- Holds an optical distance sensor upright on a circuit board, looking forward along y.
- Datum: the midpoint between two 3.2 mm board holes at y = ±8 mm, on the board's top face.
- Sensor: 18 g, 22 mm wide, 30 mm deep and 29 mm high. Its flat mounting face is at x = 11 mm, and its body reaches back over the board holes.
- That face has two M3 threads, 7 mm deep, at y = 8 mm, 5 and 25 mm above the sensor's underside.
- The board screws are M3 with pan heads 2.4 mm high.
- A connector on the board begins at x = 18 mm.
- Indoor robot, light vibration. Two a year.

With the sensor's body lying over its own fixing holes, the simplest holder is an angle: a foot under the sensor and an upright against its side. It is cut flat from 1.5 mm 5052 sheet and folded once.

For an 18 g sensor, stiffness is no issue. The thickness is chosen for handling and for screw length: an M3 × 8 screw passes through it and engages 6.5 mm of the 7 mm thread.

Height is the size that needs care. The foot and a screw head together stand 3.9 mm above the board, so the upright's holes hold the sensor's underside at 4.5 mm, 0.6 mm clear. They lie 9.5 and 29.5 mm up, in an upright 34 mm high. The foot screws must go in before the sensor.

The bracket is 28 mm wide, just inside the sensor's depth. The upright's outer face is at x = 12.5 mm, which leaves room for screw heads before the connector. All holes are 3.4 mm, so the sensor can be squared up.

The part in CadQuery (millimetres):

```python
"""Ranger bracket. An angle whose upright's inner face lies at x = 0; the brief's datum, midway between the board holes, is at x = -11 here."""

import cadquery as cq

clearance = {3: 3.4, 4: 4.5, 8: 9}
ranger_foot_holes = [(-6, 12), (-6, 28)]
ranger_size, ranger_place, ranger_lift = (22, 30, 29), (-6, 20), 4.5
ranger_holes = [(8, 5), (8, 25)]
angle_thickness, angle_bend, angle_width, angle_foot, angle_height = 1.5, 1.5, 28, 19, 34

bracket_origin = (ranger_place[0] + ranger_size[0] / 2, ranger_place[1])
bracket_foot_holes = [(x - bracket_origin[0], y - bracket_origin[1]) for x, y in ranger_foot_holes]

section = [
    (-angle_foot, 0),
    (angle_thickness, 0),
    (angle_thickness, angle_height),
    (0, angle_height),
    (0, angle_thickness),
    (-angle_foot, angle_thickness),
]

bracket = (
    cq.Workplane("XZ")
    .polyline(section)
    .close()
    .extrude(angle_width / 2, both=True)
    .edges("|Y")
    .edges(cq.selectors.NearestToPointSelector((0, 0, angle_thickness)))
    .fillet(angle_bend)
    .edges("|Y")
    .edges(cq.selectors.NearestToPointSelector((angle_thickness, 0, 0)))
    .fillet(angle_bend + angle_thickness)
)

foot_holes = (
    cq.Workplane("XY")
    .pushPoints(bracket_foot_holes)
    .circle(clearance[3] / 2)
    .extrude(angle_thickness)
)
upright_holes = (
    cq.Workplane("YZ")
    .pushPoints([(y, ranger_lift + z) for y, z in ranger_holes])
    .circle(clearance[3] / 2)
    .extrude(angle_thickness)
)

result = bracket.cut(foot_holes).cut(upright_holes)
```
